- Ends a push rod in a mower's knife drive, and takes an adjustable rod end.
- Datum: the outer end face, where the rod end's lock nut bears.
- The rod is a steel tube, 20 mm outside and 14 mm inside.
- The rod end has an M12 male thread that reaches about 18 mm in when the length is set.
- Load: 2.1 kN, push and pull, 17 times a second.
- No part of the joint may be wider than the tube.
- The rod must drain freely before the rod end goes in.
- Outdoors, wet grass.
- 20 a year.

The load reverses 17 times a second, so fatigue at the joint with the tube decides the shape. A fillet round a plug would leave a notch. Here the head has the tube's 20 mm diameter and is butt welded to it through the whole wall. The weld's cap stands wider than the tube at first, so it is dressed flush, down to 20 mm, before plating. A 13.8 mm spigot, 12 mm long, centres the tube and backs the weld's root. The full wall is 160 mm², so 2.1 kN make only 13 MPa.

The head is 32 mm long. Its M12 thread is 22 mm deep, which covers the 18 mm in use and leaves some for adjustment, and it ends 10 mm before the weld.

From there the 10.3 mm tapping hole runs on through the spigot, so liquid drains out of the tube. S355 welds without preheating, and the part is turned, drilled and tapped from bar. It is zinc plated together with the rod.

The model, in OpenSCAD:

```openscad
// Rod insert. It is drilled through, so that the tube drains after plating.

$fn = 96;

PITCH = 1.75;
EDGE = 0.5;  // lead-in chamfer
ROD_SPIGOT = [13.6, 12];
PUSH_D = 20;
INSERT_HEAD = 32;
INSERT_THREAD = 22;
EYE_THREAD = 12;

INSERT_L = INSERT_HEAD + ROD_SPIGOT[1];
SPIGOT_R = (ROD_SPIGOT[0] + 0.2) / 2;
SPIGOT_EDGE = 0.3;
TAP_D = round((EYE_THREAD - PITCH + 0.01) * 10) / 10;
eps = 0.01;

module rod_insert() {
    rotate_extrude()
        polygon([
            [0, 0],
            [PUSH_D / 2 - EDGE, 0],
            [PUSH_D / 2, -EDGE],
            [PUSH_D / 2, -INSERT_HEAD],
            [SPIGOT_R, -INSERT_HEAD],
            [SPIGOT_R, -INSERT_L + SPIGOT_EDGE],
            [SPIGOT_R - SPIGOT_EDGE, -INSERT_L],
            [0, -INSERT_L]
        ]);
}

difference() {
    rod_insert();
    translate([0, 0, -INSERT_L - eps])
        cylinder(h = INSERT_L + 2 * eps, d = TAP_D);
    translate([0, 0, -INSERT_THREAD])
        cylinder(h = INSERT_THREAD + eps, d = EYE_THREAD);
}
```
